Fitters reach a robot's main fuse through an opening in its side wall, and this part closes it against rain. From the opening's centre it is 364 long and 42 high. Behind the wall are eight M4 threads, at x = ±60 and ±190, y = ±27.5. A soft foam gasket, 1.5 thick and squeezed to 1, goes between, and it must be pressed evenly although the screws are up to 130 apart. Six rivet heads, 5.2 across, stand out of the wall at x = 0 and ±206, y = ±37, and the cover has to lie flat between them. After months the foam sticks, and it should come off without a screwdriver behind the edge. Bare hands touch it. 100 a year.

A flat 2 mm cover would bow between screws 130 mm apart and let the foam go slack there. I keep a 2 mm flange for the screws but raise the centre, 368 × 44, to 6 mm, and hollow it from behind to a 2.5 mm face. The 3 to 4 mm walls left round the pocket run along the flange like ribs.

That shape is milled from 6061-T6 plate on both sides. At 100 a year a press tool would not pay, and milling leaves the sealing face flat.

The outline, 392 × 68, covers the opening by 13 mm or more and passes the rivet heads by 0.4 mm. A notch 6 mm deep in the middle of the top edge would give a fingertip no hold to peel the cover off: a rivet head would stand just outside the notch's mouth and leave 6.4 mm to the flange's edge, too little for a fingertip, and the foam leaves no gap behind the flange to pull on. So the edge stays plain, and the flange has two M4 threads at x = ±125, y = 27.5: two of the cover's own screws, driven in there, push it off the wall. I ask the gasket's designer for 4.5 mm holes in the foam behind them, and for the same plain outline. Between these holes and the opening 4.25 mm of foam remain, as at the screws.

The front's outer edges are broken by 0.4 mm. So are the back's edges, round the outline and the pocket, because bare hands meet them when the cover comes off.

The part in CadQuery (millimetres):

```python
"""Hatch."""

import cadquery as cq

HATCH_L = 392
HATCH_H = 68
HATCH_FLANGE_T = 2
HATCH_R = 6
RAISED_L, RAISED_H, HATCH_T = 368, 44, 6
HATCH_POCKET = (360, 38, 3.5, 7)  # length, height, depth, corner radius
HATCH_SCREWS = [(x, y) for x in (-190, -60, 60, 190) for y in (-27.5, 27.5)]
JACK_THREADS = [(-125, 27.5), (125, 27.5)]  # two of the cover's own screws push it off here
CLEAR = {3: 3.4, 4: 4.5, 5: 5.5, 6: 6.6, 8: 9, 10: 11}  # ISO 273 medium
EDGE_BREAK = 0.4  # on the edges that a hand meets, front and back


def rounded_plate(length, height, thickness, radius):
    """A plate with rounded corners, its back at z = 0."""
    return cq.Workplane("XY").rect(length, height).extrude(thickness).edges("|Z").fillet(radius)


length, height, depth, radius = HATCH_POCKET
flange = rounded_plate(HATCH_L, HATCH_H, HATCH_FLANGE_T, HATCH_R).faces(">Z").edges().chamfer(EDGE_BREAK)
raised = rounded_plate(RAISED_L, RAISED_H, HATCH_T, 1).faces(">Z").edges().chamfer(EDGE_BREAK)

hatch = (
    flange.union(raised)
    .cut(rounded_plate(length, height, depth, radius))
    .faces("<Z").edges().chamfer(EDGE_BREAK)  # the back's outline and pocket
)
hatch = (
    hatch.faces(">Z").workplane(origin=(0, 0, 0))
    .pushPoints(HATCH_SCREWS).hole(CLEAR[4])
    .pushPoints(JACK_THREADS).hole(4)  # M4 threads, drawn at their outside diameter
)

result = hatch
```
